In a toy gear motor the last wheel must drive the output shaft, yet slip when a child holds the shaft. The shaft is acetal and has a 5.0 mm seat and a flange; the flange's face is the datum. On it stand six cones on a 3.6 mm radius, each 1.5 mm wide at the base, 0.55 at the tip and 0.4 high. A coil spring, 6.8 mm outside and 5.4 inside, presses the wheel onto them with 8 N. The driving pinion has 10 teeth of module 0.4, 20 degrees, shifted +0.3; it lies 7.4 mm away and spans the whole space. A fixed wall stands 4.4 mm from the datum; the shaft floats and can move up to 0.2 mm toward it. The stage reduces by 2.7 and sees up to 60 N·mm, greased. Make 40,000 a year.

The wheel is one half of the clutch, so it runs loose on the seat: its bore is 5.1 mm, and six dimples in its face match the cones. Above the slip torque it climbs out of them by 0.4 mm against the spring.

That travel sets the thickness. With the wall at 4.4 mm, a 3.9 mm wheel still clears it by 0.1 mm when lifted, and the long pinion keeps it in mesh. If the shaft has moved toward the wall, the wheel touches and pushes the shaft back.

A reduction of 2.7 needs 27 teeth, shifted -0.3 to suit the pinion. The tooth force at peak is 60 / 5.4 = 11 N. With a form factor of about 0.3 that is 11 / (3.9 x 0.4 x 0.3) = 24 MPa, safe in acetal. The cones are acetal too, and that pair squeaks and wears when dry, so the clutch needs its grease.

The dimples leave 0.4 mm to the tooth roots. The back is plain, as a seat for the spring. Teeth, bore and dimples come from one injection mould.

The model, in build123d:

```python
"""Output gear. Loose on the shaft: its dimples ride over the shaft's cones when the shaft is held.
z runs along the shaft: the datum, the flange's face, is at z = 1.7, and the wheel reaches down from it toward the wall."""

from math import acos, cos, pi, radians, sin, tan
from build123d import *

CASE_HALF = 12.5
PRESSURE_ANGLE, SHIFT, ADDENDUM, DEDENDUM, BACKLASH = 20, 0.3, 1, 1.25, 0.06
STAGES = [(0.3, 10, 32), (0.3, 11, 31), (0.3, 11, 31), (0.3, 11, 31), (0.4, 10, 27)]  # module, pinion, wheel; 193:1
JOURNAL_PLAY = 0.1
GEAR_SEAT_D = 5
CLUTCH_Z = 1.7
CLUTCH_CONES = 6
CLUTCH_R = 3.6
CONE_D, CONE_TIP_D, CONE_H = 1.5, 0.55, 0.4  # 40 degree flanks, which let go when dry too
OUTPUT_W = 3.9
TOP = (Align.CENTER, Align.CENTER, Align.MAX)
SIDES = (1, -1)  # a tooth's two flanks


def toothed(stage, wheel, facing):
    """Involute outline of a stage's wheel or pinion. Toward its mate (degrees) a pinion shows a tooth and a wheel a gap.
    The first stage, not used here, stands the other way."""
    module, teeth, shift = STAGES[stage][0], STAGES[stage][2 if wheel else 1], -SHIFT if wheel else SHIFT
    pressure, pitch_r, step = radians(PRESSURE_ANGLE), module * teeth / 2, 2 * pi / teeth
    base, tip, root = pitch_r * cos(pressure), pitch_r + module * (ADDENDUM + shift), pitch_r - module * (DEDENDUM - shift)
    start, gap = max(base, root), wheel if stage else not wheel

    def point(r, middle, side):
        roll = acos(min(base / r, 1))
        half = (pi / 2 + 2 * shift * tan(pressure) - BACKLASH / 2 / module) / teeth + tan(pressure) - pressure - tan(roll) + roll
        return r * cos(middle + side * half), r * sin(middle + side * half)

    with BuildSketch() as outline:
        with BuildLine():
            for k in range(teeth):
                middle = radians(facing) + (k + gap / 2) * step
                for side in SIDES:
                    ThreePointArc(*[point(r, middle, side) for r in (start, (start + tip) / 2, tip)])
                    if root < start:
                        Line(point(root, middle, side), point(start, middle, side))
                Line(point(tip, middle, -1), point(tip, middle, 1))
                Line(point(root, middle, 1), point(root, middle + step, -1))
        make_face()
    return outline.sketch


with BuildPart() as part:
    extrude(Pos(0, 0, CLUTCH_Z) * toothed(4, True, 90), amount=OUTPUT_W, dir=(0, 0, -1))
    Cylinder((GEAR_SEAT_D + JOURNAL_PLAY) / 2, CASE_HALF, mode=Mode.SUBTRACT)
    with Locations((0, 0, CLUTCH_Z)):
        with PolarLocations(CLUTCH_R, CLUTCH_CONES):
            Cone(CONE_TIP_D / 2, CONE_D / 2, CONE_H, align=TOP, mode=Mode.SUBTRACT)

result = part.part
```
